Please design the plate that closes the centre frame of a spraying drone from above. Measure from the frame's centre.

Below it, on each of four diagonals, a clamp holds an arm's tube. Its M3 bolts, put in from above, lie at 105 mm, its M3 threads for the canopy's screws lie at 117 mm, both 20.5 mm to either side. M3 posts stand at 115 mm in the middle of each side. Side rails begin at 122 mm and corner blocks at 130 mm on the diagonals.

A foam seal presses from below; its inner edge is an octagon at 61 mm, 71 mm on the diagonals. Connectors inside it, out to 56 mm, are serviced from above. A removable hatch covers them, held by M3 screws at 89 mm on the diagonals. The canopy's seal rests on top, out to 103.5 mm and 124.5 mm on the diagonals.

Rotor thrust presses the tubes down, so the plate mainly holds the clamps shut. It gets wet. 300 a year.

The plate is a flat tie between clamps and posts, so I cut it by laser from 2 mm 6061-T6 and anodise it. No tooling is needed, and every hole comes in the same cut.

The outline is 121 mm from the centre at the sides and 129 mm at the corners, which leaves 1 mm to rails and blocks. Two notches in each edge stop at 105 mm, so the canopy's seal still lies wholly on metal.

The service opening is an octagon at 60 mm, 70 mm on the diagonals, with 10 mm corner radii. It uncovers all the connectors and stays 1 mm inside the foam seal's inner edge.

Sixteen 3.4 mm holes serve the clamps and four the posts. At the hatch screws I make the holes 4.2 mm for clinch nuts: nobody can hold a loose nut under the plate once it is closed.

The model, in build123d:

```python
"""Upper plate."""

import math
from build123d import *

PLATE = 2
M3_CLEAR = 3.4
ARM_ANGLES = (45, 135, 225, 315)
UPPER_HALF, UPPER_CORNER_R = 121, 129
SCALLOP = ((9, 121), (22, 105), (42, 105), (57, 121))  # two in each edge of the upper plate
OPENING_HALF, OPENING_CORNER_R = 60, 70  # fuse and plugs are reached through the upper plate
HATCH_SCREW_R = 89
CLINCH_HOLE = 4.2
POST_AT = 115  # standoff in the middle of each side
CLAMP_R = 111
CLAMP_HOLE_X, CLAMP_HOLE_S = 6, 20.5
sin, cos, tan = (lambda a, f=f: f(math.radians(a)) for f in (math.sin, math.cos, math.tan))


def polar(angle, r, s=0):
    return (r * cos(angle) - s * sin(angle), r * sin(angle) + s * cos(angle))


def octagon(half, corner_r):
    """A square with its corners cut at corner_r."""
    cut = corner_r * math.sqrt(2) - half
    return [polar(a, half, s) for a in (0, 90, 180, 270) for s in (-cut, cut)]


def bolt_circle(d):
    return [polar(a, d / 2) for a in ARM_ANGLES]


def corners(sketch, *points):
    return [min(sketch.vertices(), key=lambda v: math.hypot(v.X - x, v.Y - y)) for x, y in points]


end = UPPER_CORNER_R * math.sqrt(2) - UPPER_HALF
edge = [(-end, UPPER_HALF), *[(-s, r) for s, r in SCALLOP[::-1]], *SCALLOP, (end, UPPER_HALF)]
with BuildPart() as plate:
    with BuildSketch() as outline:
        Polygon(*[polar(a, r, s) for a in (0, 90, 180, 270) for s, r in edge], align=None)
        fillet(corners(outline, *[polar(a, r, j * s) for a in (0, 90, 180, 270) for s, r in SCALLOP[1:3] for j in (-1, 1)]), 10)
        with Locations(*[polar(a, CLAMP_R + x, s) for a in ARM_ANGLES for x in (-CLAMP_HOLE_X, CLAMP_HOLE_X) for s in (-CLAMP_HOLE_S, CLAMP_HOLE_S)],
                       *[polar(a, POST_AT) for a in (0, 90, 180, 270)]):
            Circle(M3_CLEAR / 2, mode=Mode.SUBTRACT)
        with Locations(*bolt_circle(2 * HATCH_SCREW_R)):
            Circle(CLINCH_HOLE / 2, mode=Mode.SUBTRACT)
        Polygon(*octagon(OPENING_HALF, OPENING_CORNER_R), align=None, mode=Mode.SUBTRACT)
        fillet(corners(outline, *octagon(OPENING_HALF, OPENING_CORNER_R)), 10)
    extrude(amount=PLATE)

result = plate.part
```
